Top panel of a drone's battery box. Straps hold the packs, so it carries no pack weight; it ties the walls together and steadies the divider. In mm from the box's centre, x left, y rearward:
- side walls 1.5 thick, inner faces at x ±165.5, with notches 38.2 wide and 1.5 deep at y ±45 and ±125;
- front wall alike, inner face at y −163.5, notches at x 0 and ±91;
- rear edge at y 165, where a removable wall closes the box;
- M3 screws into corner blocks at (±161.5, ±159.5);
- divider 1.5 thick at x 0, with 12 mm tabs at y ±45 and ±125 that slide up and down by some 3 mm in hard landings;
- two 13 mm leads from each pack, leaving near x ±45. Packs slide out rearward with leads attached, and the edges get a 1 mm lining;
- holes for cable ties near both sides; free flow of air;
- 100 a year, as light as possible.

With no pack weight to carry, 1.5 mm of 6061 sheet is enough. It is laser-cut and anodised, and slanted slots over most of its area let warm air out and save mass.

The leads decide the rear edge. Two notches, 34 mm wide and 19 mm deep, are open to the rear, so a pack slides out without its leads being threaded through a hole. Lined, each notch is still 32 mm wide for two 13 mm leads. Its inner corners have a 6 mm radius, which the lining can follow.

Fingers 38 mm wide drop into the wall notches and end flush outside. They place the walls, and four M3 screws hold the lid down. The divider's slots measure 1.7 × 12.2 mm: 0.2 mm of play lets the tabs slide when the box flexes. Four 3.4 mm holes at (±153, ±76) take the cable ties.

The model, in FreeCAD:

```python
"""Box lid."""

import FreeCAD as App
import Part
from FreeCAD import Vector

CLEAR = {3: 3.4, 4: 4.5, 5: 5.5}  # ISO 273, medium
PANEL_T = 1.5
TAB_PLAY = 0.2


def quartered(*points):
    return [(sx * x, sy * y) for x, y in points for sx in ((1, -1) if x else (1,)) for sy in ((1, -1) if y else (1,))]


def block(width, length, thickness, x, y):
    """Box centred on (x, y), standing on z = 0."""
    return Part.makeBox(width, length, thickness, Vector(x - width / 2, y - length / 2, 0))


def round_corners(solid, radius):
    upright = [e for e in solid.Edges if e.BoundBox.ZLength > PANEL_T / 2]
    return solid.makeFillet(radius, upright)


BOX_W = 334
BOX_L = 330
FINGER = 38
FINGERS_LONG = (-125, -45, 45, 125)
FINGERS_FRONT = (-91, 0, 91)
DIVIDER_TAB = 12
TIE_Y = 76
LID_TIE_X = 153
NOTCH = (34, 19)
NOTCH_X = 45
NOTCH_R = 6
CUBE_M = 3
CUBE_NEAR = 4
LID_FIELD, LID_BAND, LID_PITCH, LID_FIRST, LID_CORNER, LID_CROSS = (16, -143, 136, 136), 22, 53, -152, -188, (-58, -5, 48)
VENT_R = 1.5


def vents(field, bands, rising):
    """Slots at 45 degrees in a field (x0, y0, x1, y1); a band is the span of y - x, or of y + x, that a slot takes."""
    x0, y0, x1, y1 = field
    area = Part.makePlane(x1 - x0, y1 - y0, Vector(x0, y0, 0))
    slots = []
    for low, high in bands:
        points = [(x0, low + rising * x0), (x1, low + rising * x1), (x1, high + rising * x1), (x0, high + rising * x0)]
        outline = Part.makePolygon([Vector(x, y, 0) for x, y in points + points[:1]])
        slots += Part.Face(outline).common(area).Faces
    return slots


BOX_IN = (BOX_W / 2 - PANEL_T, BOX_L / 2 - PANEL_T)  # half the room inside
DECK_SCREWS = quartered((BOX_IN[0] - CUBE_NEAR, BOX_IN[1] - CUBE_NEAR))


def box_deck(thickness, field):
    """Lid: chevron slots, fingers into the front and both sides, and slots for the divider's tabs."""
    chevrons = vents(field, [(LID_FIRST + k * LID_PITCH - LID_BAND / 2, LID_FIRST + k * LID_PITCH + LID_BAND / 2) for k in range(6)], 1)
    corner = vents(field, [(2 * LID_CORNER, LID_CORNER)], 1)[0]
    across_corner = []
    for slot in vents(field, [(k - LID_BAND / 2, k + LID_BAND / 2) for k in LID_CROSS], -1):
        across_corner += slot.common(corner).Faces
    slots = [round_corners(face.extrude(Vector(0, 0, thickness)), VENT_R) for face in chevrons + across_corner]
    slots += [slot.mirror(Vector(0, 0, 0), Vector(1, 0, 0)) for slot in slots]

    deck = block(2 * BOX_IN[0], BOX_L - PANEL_T, thickness, 0, PANEL_T / 2)
    fingers = [block(FINGER, 2 * PANEL_T, thickness, x, -BOX_IN[1]) for x in FINGERS_FRONT]
    fingers += [block(2 * PANEL_T, FINGER, thickness, s * BOX_IN[0], y) for y in FINGERS_LONG for s in (1, -1)]
    deck = deck.multiFuse(fingers).removeSplitter()

    screws = [Part.makeCylinder(CLEAR[CUBE_M] / 2, thickness, Vector(x, y, 0)) for x, y in DECK_SCREWS]
    tabs = [block(max(PANEL_T + TAB_PLAY, 0.75 * thickness), DIVIDER_TAB + TAB_PLAY, thickness, 0, y) for y in FINGERS_LONG]
    return deck.cut(slots + screws + tabs)


NOTCHES = [(s * NOTCH_X, BOX_L / 2) for s in (1, -1)]


def lead_notch(x, y):
    """About a point on the lid's rear edge."""
    return round_corners(block(NOTCH[0], 2 * NOTCH[1], PANEL_T, x, y), NOTCH_R)


deck = box_deck(PANEL_T, LID_FIELD)
ties = [Part.makeCylinder(CLEAR[CUBE_M] / 2, PANEL_T, Vector(x, y, 0)) for x, y in quartered((LID_TIE_X, TIE_Y))]
notches = [lead_notch(x, y) for x, y in NOTCHES]
lid = deck.cut(ties + notches).removeSplitter()

result = lid
Part.show(result)
```
